Six acetal shafts a robot, each with a 16 mm journal, pass through the side wall of a pool cleaner, and this part is their bearing in that wall, at up to 70 rpm and 100 N, in water with fine sand. Each sits in an ASA boss 26 mm across with a seat 21 mm in diameter at its face, 6 mm long, open at its inner end and narrowing by 0.55 degrees a side, with a keyway 3.5 mm wide that reaches 11.75 mm from the axis. The shaft's shoulder runs at least 2.3 mm outside the boss's face, and the yearly need is 180,000.

Acetal running on acetal wears and squeaks, so the bearing is HDPE, which slides well when wet and takes up almost no water. Over 16 mm of diameter and 7.5 mm of length, 100 N is only 0.8 MPa.

The sleeve goes 6 mm into the seat and is about 0.08 mm larger than it, with the same taper, for a light press fit. Its bore is 16.24 mm, so play remains after the press has closed it a little. A key 3 mm wide and 1 mm high stops it from turning if grit makes the shaft grab.

A flange 25 mm across and 1.5 mm thick rests on the boss and serves as thrust face, with at least 0.8 mm left to the shoulder. That shoulder also keeps the bush from working out. The mould parts at the flange.

The part in CadQuery (millimetres):

```python
"""Bush. Pressed and keyed into the chassis, and captive behind the hub that runs in it.
z lies on its axis and points outward from the robot's centre plane; the boss's face is at z = 140."""

import math
import cadquery as cq

JOURNAL, BUSH_D, BUSH_IN, BUSH_FLANGE, BUSH_OUT = 16, 21, 134, 140, 141.5
BUSH_KEY = (3, 1)  # wide and high


def slope(degrees):
    return math.tan(math.radians(degrees))


def tub(x0, x1, y0, y1, z0, z1, draft=1.0):
    """A block that has its size at z0 and narrows by the draft toward z1."""
    narrowing = 2 * abs(z1 - z0) * slope(draft)
    return (
        cq.Workplane("XY", origin=((x0 + x1) / 2, (y0 + y1) / 2, z0))
        .rect(x1 - x0, y1 - y0)
        .workplane(offset=z1 - z0)
        .rect(x1 - x0 - narrowing, y1 - y0 - narrowing)
        .loft(ruled=True)
    )


r, out, (wide, high) = JOURNAL / 2 + 0.12, BUSH_D / 2 + 0.04, BUSH_KEY
bush = (
    cq.Workplane("XZ")
    .polyline([
        (r, BUSH_IN),
        (out - 0.5, BUSH_IN),
        (out - 0.05, BUSH_IN + 0.8),
        (out, BUSH_FLANGE),
        (out + 2, BUSH_FLANGE),
        (out + 2, BUSH_OUT),
        (r + 0.5, BUSH_OUT),
        (r + 0.07, BUSH_OUT - 0.4),
    ])
    .close()
    .revolve(360, (0, 0, 0), (0, 1, 0))
    .union(tub(out - 1, BUSH_D / 2 + high, -wide / 2, wide / 2, BUSH_FLANGE, BUSH_IN + 1, 0.55))
)

result = bush
```
